A heater mat carries its thermostat and thermal fuse on its outer face, a cylinder of 102 mm radius. They need a housing that holds liquid potting round them until it sets and then keeps out condensed water.

Datum: the middle of the mat's width, on the line along the axis where the two devices lie. The thermostat is 20 mm long, 10.8 mm wide and 4.9 mm high; the fuse is 3.3 mm in diameter. With their crimps they reach from -26 to +27 mm along the line. Their 1.7 mm leads turn back in a U at each end, reaching 36 mm either way, and go down through two 5 mm ports 10.3 mm to one side, at ±5.5 mm.

Nothing may stand more than 13 mm above the mat's face. The mat flexes when it is wrapped and runs at up to about 70 °C. The fuse opens at 115 °C, so nothing hotter may be used to fix the housing. 2,000 a year.

The housing must flex with the mat and bond to it cold, so it is silicone, the same family as the mat and the potting. It is pressed from an uncured slug in a hot mould before it ever meets the fuse.

The room inside is 76 × 24 mm and 5.5 mm high. It is centred between the device line and the ports, so the thermostat keeps over 1 mm to the side wall and the lead bends nearly 2 mm to the ends. The walls are 1.5 mm all over, which cures evenly, and the top stands 7 mm above the mat.

A 5 mm flange runs all round outside the wall, giving a footprint of 89 × 37 mm. Its underside follows the 102 mm radius, so the glue line is even and the potting cannot run out. The room's corners are rounded at 5 mm and its top edge at 2 mm. There is no undercut, and the room is open below for filling.

The part in CadQuery (millimetres):

```python
"""Cover, with Y along the mat's axis and Z outward.

The origin is on the mat's face at the middle of the room, not at the brief's datum: the device line lies at X = 5.2 and the ports at X = -5.2.
"""

import cadquery as cq

BORE_R = 100.5
WIDTH = 203
SHEET = 0.75
BOND_R = BORE_R + SHEET
OUTER_R = BOND_R + SHEET
ROOM_L, ROOM_W, ROOM_H, COVER_T, FLANGE, COVER_CORNER = 76, 24, 5.5, 1.5, 5, 5


def cover_room(wall=0):
    return (
        cq.Workplane("XY")
        .box(ROOM_W + 2 * wall, ROOM_L + 2 * wall, 2 * (ROOM_H + wall))
        .edges("|Z")
        .fillet(COVER_CORNER + wall)
        .faces(">Z")
        .edges()
        .fillet(2 + wall)
    )


def lying_cylinder(radius):
    return (
        cq.Workplane("XZ", origin=(0, 0, -OUTER_R))
        .circle(radius)
        .extrude(WIDTH / 2, both=True)
    )


rim = COVER_T + FLANGE
cover = (
    cq.Workplane("XY")
    .box(ROOM_W + 2 * rim, ROOM_L + 2 * rim, 2 * ROOM_H)
    .edges("|Z")
    .fillet(COVER_CORNER + rim)
    .intersect(lying_cylinder(OUTER_R + COVER_T))
    .union(cover_room(COVER_T))
    .cut(cover_room())
    .cut(lying_cylinder(OUTER_R))
)

result = cover
```
